The deck of a 400 kg tracked rig needs a cross member at its rear edge. It joins the two side rails and passes their load to the chassis.

1. The rails' inner faces are 579.5 mm apart. The rails are 31.75 mm high, and this member must match them, with the deck sheet on top.
2. Two lugs under the member, 128 mm either side of its middle, bolt to the chassis.
3. With the rig on its rear jacks, each rail pushes up with 3.2 kN, 318 mm from the middle.
4. Two M8 handlebar bolts pass down through it, 80 mm either side of the middle. Each runs in a steel sleeve 12.7 mm across that takes the clamping force.
5. It is welded in and painted, and lives outdoors.
6. Quantity: 100 a year.

The height is given, so strength has to come from width, wall and steel. Between the lugs the moment is 3,200 × 190 = 608 N m, and the bolt holes lie in that stretch.

A square 31.75 × 2 tube keeps a modulus of only 1,350 mm³ at the holes: 450 MPa, too much. Rectangular tube of 57.15 × 31.75 × 3, laid flat, keeps 3,670 mm³ and sees 166 MPa. In S355 that leaves a factor above two, without counting the deck sheet.

The tube is sawn to 579.5 mm, to stand between the rails, and drilled in a jig. The two 12.9 mm holes go through both walls and let the sleeves slide in for welding. Once both ends are welded the tube is closed, so a 4 mm hole in the middle of its underside vents it.

The model, in CadQuery:

```python
"""Rear beam. Its origin lies in its middle; it runs along z, and y points up."""

import cadquery as cq

DECK_TUBE = (31.75, 31.75, 2)
RAIL_TUBE = (57.15, 31.75, 3)
VENT = 4
JACK_X = (331, 326)
DECK_HALF = JACK_X[0] + DECK_TUBE[0] / 2
DECK_INNER = DECK_HALF - RAIL_TUBE[0]
BAR_BOLT_X = (-80, 80)


def box_section(w, h, wall, length):
    bore = (
        cq.Workplane("XY")
        .box(w - 2 * wall, h - 2 * wall, length)
        .edges("|Z")
        .fillet(wall)
    )
    return cq.Workplane("XY").box(w, h, length).edges("|Z").fillet(2 * wall).cut(bore)


def drill(d, spots, depth):
    """Holes that go up from the underside, at (x, z) spots."""
    return (
        cq.Workplane("XZ", origin=(0, -tube[1] / 2, 0))
        .pushPoints(spots)
        .circle(d / 2)
        .extrude(-depth)
    )


SLEEVE_HOLE = 12.9
tube = RAIL_TUBE

result = (
    box_section(*tube, 2 * DECK_INNER)
    .cut(drill(VENT, [(0, 0)], tube[2] + 1))
    .cut(drill(SLEEVE_HOLE, [(0, x) for x in BAR_BOLT_X], tube[1]))
)
```
